The stacker tray of a folding machine hangs on two brackets, one at each side of its lift. This is the near one, 150 a year. It reaches from the lift carriage through a slot in the cabinet's cover and carries the tray's pivot.

Measure u outward from the guide rods' axis and z from the carriage's lower face:
- Carriage end face: u −19 to 19, z 28 to 72; M6 threads at u ±11, z 37 and 63.
- Cover: u 22.5 to 24. Its slot leaves 4.8 mm beside the carriage's end face.
- Tray pivot: M6 shoulder screw at u 52, z 126.
- Index plunger, M12 × 1.5, at u 52, z 76. It locks the tray out or folded down.
- The tray's underside is at z 141 when out and at u 67 when folded. The bracket must stop it in both positions.

Its share of tray and pile is 57 N, 275 mm out.

The slot allows 4.8 mm, so the bracket is a flat plate on edge: 4 mm S235, laser-cut, with its threads tapped and then zinc plated. On edge it is far stronger than it needs to be. Where it passes the cover it is about 70 mm high and carries 57 N × 0.25 m = 14 N m, which gives 4 MPa.

The outline follows its jobs. It starts at the height of the carriage's end face and rises outside the cover, with 5 mm to spare, to the pivot. The top edge ends at z 141 and stops the tray when it is out. The nose ends at u 67 and stops it when it is folded. The corner between them is rounded with 18 mm, so the tray can swing past.

Pivot and plunger thread straight into the plate. The plunger also gets a nut, as 4 mm holds under three of its threads.

The model, in build123d:

```python
"""Near tray bracket. Reaches through the end cover; the tray's underside meets its top when out and its nose when folded.

Drawn where it sits in the machine, with the lift 145 mm above its lowest setting: the guide rods' axis is at x = -523, outward is -x, and the carriage's lower face is at z = 539.
"""

import math
from build123d import *

HALF_L = 547
BOTTOM_Z = 390
COVER_T = 1.5
FRAME_T = 2.5
FLOOR_UNDER = BOTTOM_Z + COVER_T
FLOOR_Z = FLOOR_UNDER + FRAME_T
TRAY_Z = 690
TRAY_T = 10
LIFT_RANGE = (-145, 105)
LIFT_X = -523
LIFT_Z = FLOOR_Z - LIFT_RANGE[0]
CARRIAGE_T = 38
CARRIAGE_HALF = 189
WING_Z = (28, 72)
CARRIAGE_SCREWS = [(x, z) for x in (-11, 11) for z in (37, 63)]
PIVOT_X, PIVOT_Z, LATCH_DROP = -575, TRAY_Z - 25, 50  # the tray folds down to 53 beyond the cabinet
TRAY_BRACKET_T = 4
INDEX_D = 12  # body's thread
BRACKET_KNEE_Z = 640
CLEAR = {2.5: 2.9, 3: 3.4, 4: 4.5, 5: 5.5, 6: 6.6, 8: 9}
UP = (0, 0, 1)
STANDING = (Align.CENTER, Align.CENTER, Align.MIN)
CUT = Mode.SUBTRACT


def at(point, z=UP, x=None):
    return Plane(point, x_dir=x, z_dir=z).location


def across_y(y):
    """Sketch plane with (x, z) coordinates; extrudes toward -y."""
    return Plane.XZ.offset(-y)


def rounds(d, points, way, length, mode=Mode.ADD):
    with Locations(*[at(p, way) for p in points]):
        Cylinder(d / 2, length, align=STANDING, mode=mode)


def bore(d, points, way, depth):
    rounds(d, points, way, depth, CUT)


def outline(plane, points):
    """A closed sketch through (u, v) or (u, v, corner radius)."""
    corners, spots = [Vector(*p[:2]) for p in points], []
    for k, p in enumerate(points):
        a, b = (corners[k - 1] - corners[k]).normalized(), (corners[(k + 1) % len(points)] - corners[k]).normalized()
        r, half = p[2] if len(p) > 2 else 0, math.radians(a.get_angle(b)) / 2
        spots.append([corners[k] + w for w in (a * (r / math.tan(half)), (a + b).normalized() * (r / math.sin(half) - r), b * (r / math.tan(half)))])
    with BuildSketch(plane) as sketch:
        with BuildLine():
            for before, corner in zip(spots[-1:] + spots, spots):
                if (corner[0] - before[2]).length > 1e-6:
                    Line(before[2], corner[0])
                if (corner[2] - corner[0]).length > 1e-6:
                    ThreePointArc(*corner)
        make_face()
    return sketch.sketch


def slab(plane, points, amount, mode=Mode.ADD):
    extrude(outline(plane, points), amount, dir=plane.z_dir, mode=mode)


side = -1

back, front, nose, under = LIFT_X + CARRIAGE_T / 2, -HALF_L - 5, PIVOT_X - (TRAY_Z - TRAY_T - PIVOT_Z), TRAY_Z - TRAY_T
bottom, top = (LIFT_Z + z for z in WING_Z)
shape = [(back, bottom, 2), (back, top, 2), (front, BRACKET_KNEE_Z, 5), (front, under, 2), (nose, under, 18), (nose, PIVOT_Z - LATCH_DROP - 14, 8), (front, bottom, 8)]
outer, inward = side * (CARRIAGE_HALF + TRAY_BRACKET_T), (0, -side, 0)
with BuildPart() as bracket:
    slab(across_y(max(outer, side * CARRIAGE_HALF)), shape, TRAY_BRACKET_T)
    bore(CLEAR[6], [(LIFT_X + x, outer, LIFT_Z + z) for x, z in CARRIAGE_SCREWS], inward, TRAY_BRACKET_T)
    bore(6, [(PIVOT_X, outer, PIVOT_Z)], inward, TRAY_BRACKET_T)
    bore(INDEX_D, [(PIVOT_X, outer, PIVOT_Z - LATCH_DROP)], inward, TRAY_BRACKET_T)

result = bracket.part
```
